- Insulates and shapes a coil where it turns round the end of a stator tooth. The motor runs on a 400 V drive.
- Datum: the end face of the iron core, on the tooth's centre line; radii from the motor's axis.
- The tooth is 13 wide. On both its flanks a slot liner, 0.5 thick, stands 2.2 out of the core.
- The coil lies between radii 40 and 51. It builds up 2.5 at the inner end and 5.3 at the outer, in two 0.9 mm wires laid tight by a needle.
- Teeth stand every 30°, and the needle must pass between neighbours. The rotor needs radius 37 free.
- The winding may reach 130 °C.
- 72,000 a year.

72,000 small insulators with curved faces are a job for injection moulding. I use flame-retardant PA6 with 30% glass, which stays stiff at 130 °C.

A plinth 12.8 wide and 2.5 high stands between the two liners. Above it the crown widens to 14 and covers their ends, so no wire sees bare iron. The crown is 4 high with 3 mm radii, over which the wire bends without a sharp edge.

Two cheeks hold the coil at radii 40 and 51. They rise 7.5 and 9.5 above the plinth, just over the wound height of 6.5 and 9.3. The inner cheek is 17.5 wide, which leaves about 3 mm to its neighbour for the needle. The cap is hollow from below, with walls of 1.2 to 1.9 mm, so that it cools evenly and doesn't sink.

The part in OpenSCAD (millimetres):

```openscad
// End cap.
// The insulator on a tooth's end: a hollow crown between two cheeks, on a plinth
// that stands between the liners. Y points away from the motor's axis, Z out of
// the core; the origin is on top of the plinth, 2.5 above the core's end face,
// at radius 45.5.

$fn = 96;

TOOTH_W = 13;
LINER_T = 0.5;
COIL_IN = 40;
COIL_OUT = 51;
CROWN_W = TOOTH_W + 2 * LINER_T;
CROWN_H = 4;
CROWN_R = 3;
CAP_WALL = 1.5;
PLINTH_H = 2.5;
// width and height of the end cap's cheeks
CHEEK_IN = [17.5, 7.5];
CHEEK_OUT = [24, 9.5];
CHEEK_R = 4;

span = COIL_OUT - COIL_IN;
lean = tan(1);
eps = 0.01;

// A leaning outline on the X axis, with its two upper corners rounded.
module outline(width, height, radius) {
    foot = 2 * radius;
    low = width / 2 + foot * lean;
    high = width / 2 - height * lean;
    intersection() {
        offset(r = radius) offset(delta = -radius)
            polygon([[-low, -foot], [low, -foot], [high, height], [-high, height]]);
        translate([-width, 0]) square([2 * width, 2 * height]);
    }
}

// The hull of a round post in each corner of a rectangle.
module block(width, length, radius) {
    hull()
        for (x = [-1, 1], y = [-1, 1])
            translate([x * (width / 2 - radius), y * (length / 2 - radius), 0])
                children();
}

module crown() {
    rotate([90, 0, 0])
        linear_extrude(span + CAP_WALL, center = true)
            outline(CROWN_W, CROWN_H, CROWN_R);
}

// A cheek that thins towards its top.
module cheek(size) {
    width = size[0];
    height = size[1];
    top = CAP_WALL / 2 - height * lean;
    intersection() {
        rotate([90, 0, 0])
            linear_extrude(2 * CAP_WALL, center = true)
                outline(width, height, CHEEK_R);
        rotate([90, 0, 90])
            linear_extrude(2 * width, center = true)
                polygon([[-CAP_WALL / 2, 0], [CAP_WALL / 2, 0], [top, height], [-top, height]]);
    }
}

module plinth() {
    radius = 1;
    translate([0, 0, -PLINTH_H])
        block(TOOTH_W - 0.2, span + 2 * CAP_WALL - 0.2, radius)
            cylinder(h = PLINTH_H, r1 = radius - PLINTH_H * lean, r2 = radius);
}

// The hollow, open at the bottom, with a rounded edge around its ceiling.
module pocket() {
    radius = 1.2;
    taper = 1.5;
    round_r = 0.8;
    height = PLINTH_H + CROWN_H - CAP_WALL;
    round_x = radius - height * tan(taper) - round_r * tan((90 - taper) / 2);
    steps = 24;
    translate([0, 0, -PLINTH_H])
        block(TOOTH_W - 2 * CAP_WALL + 0.4, span, radius)
            rotate_extrude()
                polygon(concat(
                    [[0, -eps], [radius + eps * tan(taper), -eps]],
                    [for (i = [0:steps])
                        let (a = taper + (90 - taper) * i / steps)
                        [round_x + round_r * cos(a), height - round_r + round_r * sin(a)]],
                    [[0, height]]
                ));
}

module end_cap() {
    difference() {
        union() {
            crown();
            translate([0, -(span + CAP_WALL) / 2, 0]) cheek(CHEEK_IN);
            translate([0, (span + CAP_WALL) / 2, 0]) cheek(CHEEK_OUT);
            plinth();
        }
        pocket();
    }
}

end_cap();
```
